Please design the gripping surface of a roller that turns 25 upright silicon wafers at once, so that their flats can be lined up. We need 20 a year.

Take the middle of the roller's axis as datum. The steel shaft has a plain body 8 mm in diameter, reaching 62 mm either way. The wafers stand across it in a row 115 mm long, centred, and rest on its top by their rims. Together they weigh 6.7 N. The drive gives 0.03 N m at up to 240 rpm. If wafers stick, they should slip before the motor stalls.

The bearing walls stand 64 mm either way from the middle, and a bar passes 13 mm below the axis. This is a clean room at 20–24 °C, wiped with dilute alcohol. The surface must not scratch or chip the rims.

The surface has to grip bare silicon edges without chipping them, so it is urethane: soft enough for the rims, and it wears slowly.

The outside diameter follows from the motor. At 14 mm, 0.03 N m gives 0.03 / 0.007 = 4.3 N at the surface. With friction of about 0.5, the wafers pass on 6.7 × 0.5 = 3.4 N, so they slip first. At 20 mm the motor would give only 3.0 N and stall.

The sleeve is 124 mm long, the full shaft body. That covers the row with 4.5 mm over at each end and stays 2 mm clear of each bearing wall. The bore is 8.05 mm, which leaves a 0.025 mm film of adhesive all round the shaft. The wall is just under 3 mm.

With one plain section from end to end, it is sawn from urethane tube. Twenty a year would not pay for a mould.

The model, in OpenSCAD:

```openscad
// Roller sleeve.

$fn = 96;

ROLLER_D = 14;
ROLLER_CORE = 8;
ROLLER_L = 124;
eps = 0.01;

difference() {
    cylinder(d = ROLLER_D, h = ROLLER_L, center = true);
    cylinder(r = ROLLER_CORE / 2 + 0.025, h = ROLLER_L + 2 * eps, center = true);
}
```
